- Keeps cables off a spinning shaft inside a robot's forearm joint.
- Datum: the seat on the joint's output flange, facing forward. The tube turns with that flange.
- The seat has three M3 threads on a 37 mm circle and a 27 mm bore, 8 mm long. Screw heads of the flange leave a 50 mm circle free.
- Behind it the hollow shaft, bore 29 mm, spins at up to 2,500 rpm. Its last spinning part ends 88.5 mm behind the seat.
- A fixed plate with a 24 mm slot stands 93 mm behind the seat.
- Inside lie four leads of 5.5 mm and one of 3.5 mm. They twist by ±170° and rub on the wall.
- Dry, no load but the leads.
- 300 a year.

Leads that twist for years need a smooth, slippery wall, and nothing else loads the tube. Acetal gives that without a liner and turns easily from bar.

The shaft's 29 mm bore sets the outside. At 26.8 mm the tube slips into the flange's 27 mm bore and runs 1.1 mm clear of the spinning wall. A bore of 22 mm leaves a 2.4 mm wall, and the five leads fill only 28% of it, so they can move as they twist.

Length is settled within a few millimetres. The tube ends 90 mm behind its seat: 1.5 mm past the last spinning part, so no lead can touch that, and 3 mm short of the fixed plate.

A flange of 46 × 3 mm with three 3.4 mm holes holds it, 2 mm inside the ring of screw heads. Both mouths are chamfered for the leads.

The model, in CadQuery:

```python
"""J4 cable tube. z runs forward along its axis; the seat on the output flange is at z = 217."""

import cadquery as cq

CLEAR = {3: 3.4, 4: 4.5, 5: 5.5, 6: 6.6, 8: 9, 10: 11, 12: 13.5}

WAVE_J4_FLANGE = (12, 21)
J4_SEAT_X = 186
J4_FACE = J4_SEAT_X + WAVE_J4_FLANGE[1]
J4_PLATE_X = 118
J4_PLATE_T = 6
J4_WEB = J4_FACE + 10
J4_TUBE = (27, 22, 46, 3, 37, J4_PLATE_X + J4_PLATE_T + 3)  # outside, bore, flange, its thickness, bolt circle, rear end


def turned(section):
    """The half section of a piece from its outside and its bore, both listed from the bottom up."""
    profile = [*section[0], *section[1][::-1]]
    return cq.Workplane("XZ").polyline([(d / 2, z) for d, z in profile]).close()


J4_TUBE_SECTION = (
    [(J4_TUBE[0] - 1.2, J4_TUBE[5]), (J4_TUBE[0] - 0.2, J4_TUBE[5] + 0.5), (J4_TUBE[0] - 0.2, J4_WEB), (J4_TUBE[2], J4_WEB), (J4_TUBE[2], J4_WEB + J4_TUBE[3])],
    [(J4_TUBE[1] + 2, J4_TUBE[5]), (J4_TUBE[1], J4_TUBE[5] + 1), (J4_TUBE[1], J4_WEB + J4_TUBE[3] - 1), (J4_TUBE[1] + 2, J4_WEB + J4_TUBE[3])])
J4_TUBE_HOLES = (
    cq.Workplane("XY", origin=(0, 0, J4_WEB))
    .polarArray(J4_TUBE[4] / 2, 0, 360, 3)
    .circle(CLEAR[3] / 2)
    .extrude(J4_TUBE[3])
)

tube = turned(J4_TUBE_SECTION).revolve(360, (0, 0, 0), (0, 1, 0)).cut(J4_TUBE_HOLES)

result = tube
```
